- End wall of a vacuum pump's second stage; also leads bleed air into that stage.
- Datum: joint face with the grey iron stator; (y, z) from the shaft axis, z up.
- Chamber: 58 bore, centre (0, −6). Rotor and vanes run within 0.15 of this face, and the vanes may rub on it, so it must stay flat.
- A gas channel in the stator's face, within 48 of (0, −8), is closed by this part.
- O-ring 99.5 × 3 round (0, −8).
- Four M8 × 80 screws at (±30, 46.5) and (±30, −62.5). They cross 60 of stator and need 14 of thread beyond.
- Air line, 9.35 across, enters 6 deep at (47, 62). Air must reach the chamber at (27, −8).
- A sheet hood hangs on the outer face: M5 at (±12, 40).
- Room behind the face: 20.
- 1 bar on the O-ring's circle, 840 N; oil at 65 °C.
- 3,000 yearly.

The face is the running wall for rotor and vanes, so flatness and wear decide. Grey iron grows with the stator, grinds well and runs under an oil film. The outline is irregular, so it is sand cast, with stock on both faces.

Thickness comes from the air passage. An 8.8 mm hole, drilled down from the top and plugged, lies 10 behind the face. In 18 mm it keeps 5.6 of iron in front, 3.3 where the O-ring's groove crosses it, and 3.6 behind. At that thickness 1 bar bends the plate by less than 0.001 mm.

A boss at the upper corner takes the air line. At the hole's lower end a milled groove, 8 deep, carries the air into the chamber. It ends inside the O-ring, so the seal is never crossed.

The screw heads are sunk 12, so that 6 mm of cover lies under them and the 80 mm screws get their 14 of thread. There is no bearing here, so the cover needs no dowels.

CAD program (FreeCAD, mm):

```python
"""Rear cover. The joint face lies at x = -160, the outer face at x = -178; y and z are from the shaft axis."""

import math
import FreeCAD as App
import Part
from FreeCAD import Vector

INCH = 25.4
SAND_STOCK = 2.5
SAND_DRAFT = 1.2
GROOVE_W, GROOVE_H = 5 / 32 * INCH, 2.3  # face groove for a cord of 3
G18 = 9.728
LINE_Y = 47
LINE_Z = 62
HV_L = 80
HV_E = 8
HV_WALL = 20
LV_L = 40
LV_WALL = 20
LV_TOP = 56
HV_END = -HV_WALL - HV_L
LV_FLOOR = HV_END - LV_WALL
LV_END = LV_FLOOR - LV_L
COVER_T = 18
COVER_TOP = 76
STATOR_R = 60
COVER_END = LV_END - COVER_T
TIES = [(y, z - HV_E) for y in (-30, 30) for z in (-54.5, 54.5)]
STATOR_SEAL_D = 103.5
SPRAY_SCREWS = [(-12, 40), (12, 40)]
BALLAST_GROOVE, BALLAST_GROOVE_W, BALLAST_GROOVE_H = [(45, -2), (27, -8)], 3 / 16 * INCH, 8
PX = Vector(1, 0, 0)
NX = Vector(-1, 0, 0)
NZ = Vector(0, 0, -1)
LEAD_SLOPE = math.tan(math.radians(30))


def at_x(x, places):
    return [Vector(x, y, z) for y, z in places]


def holes(kind, way, places, d, depth, pitch=0, lead=0):
    """Tools for like holes: drill (pointed), flat (flat floor), or tap (d and pitch of the thread). lead: width of a 30 degree lead-in for a seal."""
    tools = []
    for place in places:
        tools.append(Part.makeCylinder(d / 2, depth, place, way))
        pilot, deep = d, depth
        if kind == "tap":
            pilot, deep = round(d - pitch, 1), depth + 2 * pitch
            tools.append(Part.makeCylinder(pilot / 2, deep, place, way))
        if kind != "flat":
            tools.append(Part.makeCone(pilot / 2, 0, 0.3 * pilot, place + way * deep, way))
        if lead:
            tools.append(Part.makeCone(d / 2 + lead, d / 2, lead / LEAD_SLOPE, place, way))
    return tools


def track(x, points, width, deep):
    """What a cutter of that width sweeps between two points."""
    a, b = at_x(x, points)
    along = (b - a).normalize() * (width / 2)
    side = along.cross(PX)
    wire = Part.Wire([
        Part.LineSegment(a + side, b + side).toShape(),
        Part.Arc(b + side, b + along, b - side).toShape(),
        Part.LineSegment(b - side, a - side).toShape(),
        Part.Arc(a - side, a - along, a + side).toShape()])
    return Part.Face(wire).extrude(NX * deep)


def cover_outline(x, inset):
    """Stator disc, two tie lugs and the panels above, with every sharp corner rounded, drawn in by inset."""
    r, lug_r, round_r = STATOR_R - 1.5, 21 / 2, 4
    y0, y1, y2, top = -41, LINE_Y - 10, LINE_Y + 10, LV_TOP + 1
    line_top = COVER_TOP + 3
    centre = (0, -HV_E)
    lug_left, lug_right = [t for t in TIES if t[1] < 0]

    # Corners on the disc: angles about its centre
    reach, lug_reach = r + round_r, lug_r + round_r
    right = math.acos((y2 + round_r) / reach)
    left = math.acos((y0 - round_r) / reach)
    dist = math.hypot(lug_right[0], lug_right[1] + HV_E)
    spread = math.acos((reach**2 + dist**2 - lug_reach**2) / (2 * reach * dist))
    turn = math.acos((dist**2 + lug_reach**2 - reach**2) / (2 * dist * lug_reach))
    to_left = math.atan2(lug_left[1] + HV_E, lug_left[0]) + 2 * math.pi
    to_right = math.atan2(lug_right[1] + HV_E, lug_right[0]) + 2 * math.pi

    def beside(angle):
        return reach * math.cos(angle), reach * math.sin(angle) - HV_E

    # Arcs: centre, radius (negative in a hollow corner), outward direction at start and end
    up, back = math.pi / 2, math.pi
    arcs = [
        (centre, r, to_right + spread - 2 * math.pi, right),
        (beside(right), -round_r, right, 0),
        ((y2 - round_r, line_top - round_r), round_r, 0, up),
        ((y1 + round_r, line_top - round_r), round_r, up, back),
        ((y1 - round_r, top + round_r), -round_r, back, up),
        ((y0 + round_r, top - round_r), round_r, up, back),
        (beside(left), -round_r, back, left),
        (centre, r, left, to_left - spread)]
    for lug, to_lug in ((lug_left, to_left), (lug_right, to_right)):
        first, last = to_lug - math.pi + turn, to_lug + math.pi - turn
        arcs += [
            (beside(to_lug - spread), -round_r, to_lug - spread, first),
            (lug, lug_r, first, last),
            (beside(to_lug + spread), -round_r, last, to_lug + spread)]
        if lug == lug_left:
            arcs.append((centre, r, to_left + spread, to_right - spread))

    points = []
    for (y, z), radius, start, end in arcs:
        points.append([Vector(x, y + (radius - inset) * math.cos(a), z + (radius - inset) * math.sin(a))
                       for a in (start, (start + end) / 2, end)])
    edges = []
    for arc, following in zip(points, points[1:] + points[:1]):
        edges.append(Part.Arc(*arc).toShape())
        if (following[0] - arc[2]).Length > 0.001:
            edges.append(Part.LineSegment(arc[2], following[0]).toShape())
    return Part.Wire(edges)


LINE_FROM = LV_END - 6
TIE_SEAT, COVER_PLUG = COVER_END + 12, Vector(LV_END - 10, LINE_Y, COVER_TOP)
COVER_HOLES = [
    holes("drill", NX, at_x(LV_END, TIES), 9, COVER_T + 1),  # tie screws
    holes("flat", NX, [Vector(LV_END, LINE_Y, LINE_Z)], 9.6, LV_END - LINE_FROM, lead=0.5),  # ballast line socket
    holes("drill", NX, [Vector(LV_END, LINE_Y, LINE_Z)], 4.5, 10),  # ballast passage
    holes("flat", PX, at_x(COVER_END, TIES), 14, TIE_SEAT - COVER_END),  # tie screw heads
    holes("tap", PX, at_x(COVER_END, SPRAY_SCREWS), 5, 10, 0.8),  # spray baffle screws
    holes("drill", NZ, [COVER_PLUG], 8.8, COVER_TOP + 6),  # ballast passage
    holes("flat", NZ, [COVER_PLUG], G18, 10)]  # plug R1/8, tapped in the passage


def rear_cover_casting():
    start, end = LV_END + SAND_STOCK, COVER_END - SAND_STOCK
    inset = (start - end) * math.tan(math.radians(SAND_DRAFT))
    return Part.makeLoft([cover_outline(start, 0), cover_outline(end, inset)], True, True)


# Machined faces of the casting
cover = rear_cover_casting().common(
    Part.makeBox(COVER_T, 400, 200 + COVER_TOP, Vector(COVER_END, -200, -200)))

# Seal groove
seal_centre = Vector(LV_END, 0, -HV_E)
groove = Part.makeCylinder((STATOR_SEAL_D + GROOVE_W) / 2, GROOVE_H, seal_centre, NX).cut(
    Part.makeCylinder((STATOR_SEAL_D - GROOVE_W) / 2, GROOVE_H, seal_centre, NX))
cover = cover.cut(groove)

cover = cover.cut(track(LV_END, BALLAST_GROOVE, BALLAST_GROOVE_W, BALLAST_GROOVE_H))

for tools in COVER_HOLES:
    for tool in tools:
        cover = cover.cut(tool)

result = cover.removeSplitter()
Part.show(result)
```
